- Holds a stepper motor on top of a ram, in line with a shaft that comes up out of it.
- Datum: the ram's top plate, on the shaft's axis; heights run up.
- A 26 mm ball bearing stands 2 mm out of the plate. The mount centres on it and holds it down.
- Plate threads: M4 at ±6 by ±16 mm. Counterbores for other screws in the plate begin 22.2 mm from the axis and must stay free.
- Coupling: 26 mm in diameter, from 14.5 to 49.5 mm up, with clamp screws at 20 and 44 mm. A hex key must reach both.
- Motor: NEMA 23, pilot 38.1, holes 47.14 mm apart in a square, 1.6 kg, up to 3 N m. Its 21 mm shaft must fill the coupling's upper hub, which begins 38 mm up, so its face may stand at most 59 mm up.
- 300 a year.

The mount is one piece, milled from square 6061 bar, because bearing seat and motor pilot must share an axis. They are cut from the two ends.

At the bottom is a 43 mm ring, 10 mm thick, which clears the plate's other screws. Its seat is 2 mm deep, the same as the bearing stands proud, and a 22 mm bore leaves a ledge over the outer ring.

At the top a 56 mm square plate, 8 mm thick, takes the motor 56 mm above the ram's plate.

Two webs join them, 18 mm wide and 4.5 thick, around a 34 mm bore that leaves 4 mm beside the coupling. The windows between them run from 10 to 48 mm, so a key reaches both clamp screws and the four M4 screws in the ring. 3 N m puts about 80 N across each web. Where a web meets the top plate, the motor's pilot bore leaves only 2.45 mm of its thickness, and it bends there at 11 MPa, still little for 6061.

CAD program (FreeCAD, mm):

```python
"""Tilt motor mount. x runs up the shaft's axis from the ram's top plate."""

import math
import FreeCAD as App
import Part
from FreeCAD import Vector

LEAD_IN = 0.5  # chamfer of bores, spigots and shaft ends
M4_CLEAR, M4 = 4.5, 4
B6000_OUTSIDE, B6000_WIDTH = 26, 8
SIDES = (-1, 1)
X = Vector(1, 0, 0)


def corners(across, high):
    return [(a * across / 2, b * high / 2) for b in SIDES for a in SIDES]


STOP_SEAT, STOP_BORE = 6, 22  # the bearing stands 2 proud and pilots the motor mount
MOUNT_D, MOUNT_RING, MOUNT_L, MOUNT_BORE, MOUNT_WEB = 43, 10, 56, 34, 18
MOUNT_W, MOUNT_T, NEMA23_PILOT, NEMA23_HOLES = 56, 8, 38.1, 47.14
MOUNT_SCREWS = corners(12, 32)


def seat(d, start, end):
    """A bore on the axis, with a lead-in at its start."""
    point = Vector(start, 0, 0)
    way = Vector(math.copysign(1, end - start), 0, 0)
    bore = Part.makeCylinder(d / 2, abs(end - start), point, way)
    lead = Part.makeCone(d / 2 + LEAD_IN, d / 2, LEAD_IN, point, way)
    return bore.fuse(lead)


mount = Part.makeCylinder(MOUNT_D / 2, MOUNT_L - MOUNT_T, Vector(0, 0, 0), X)
mount = mount.cut(Part.makeCylinder(MOUNT_BORE / 2, MOUNT_L, Vector(MOUNT_RING, 0, 0), X))
# the windows leave two webs
for z in (MOUNT_WEB / 2, -MOUNT_WEB / 2 - MOUNT_D):
    corner = Vector(MOUNT_RING, -(MOUNT_D + 2) / 2, z)
    mount = mount.cut(Part.makeBox(MOUNT_L, MOUNT_D + 2, MOUNT_D, corner))

plate = Part.makeBox(MOUNT_T, MOUNT_W, MOUNT_W, Vector(MOUNT_L - MOUNT_T, -MOUNT_W / 2, -MOUNT_W / 2))
mount = mount.fuse(plate).removeSplitter()
mount = mount.cut(seat(NEMA23_PILOT, MOUNT_L, MOUNT_L - MOUNT_T))
mount = mount.cut(seat(B6000_OUTSIDE, 0, B6000_WIDTH - STOP_SEAT))
mount = mount.cut(Part.makeCylinder(STOP_BORE / 2, MOUNT_RING, Vector(0, 0, 0), X))

# stop plate screws
for y, z in MOUNT_SCREWS:
    mount = mount.cut(Part.makeCylinder(M4_CLEAR / 2, MOUNT_RING + 1, Vector(0, y, z), X))

# motor screws, tapped through the plate
for y, z in corners(NEMA23_HOLES, NEMA23_HOLES):
    mount = mount.cut(Part.makeCylinder(M4 / 2, MOUNT_T + 2, Vector(MOUNT_L - MOUNT_T - 1, y, z), X))

result = mount.removeSplitter()
Part.show(result)
```
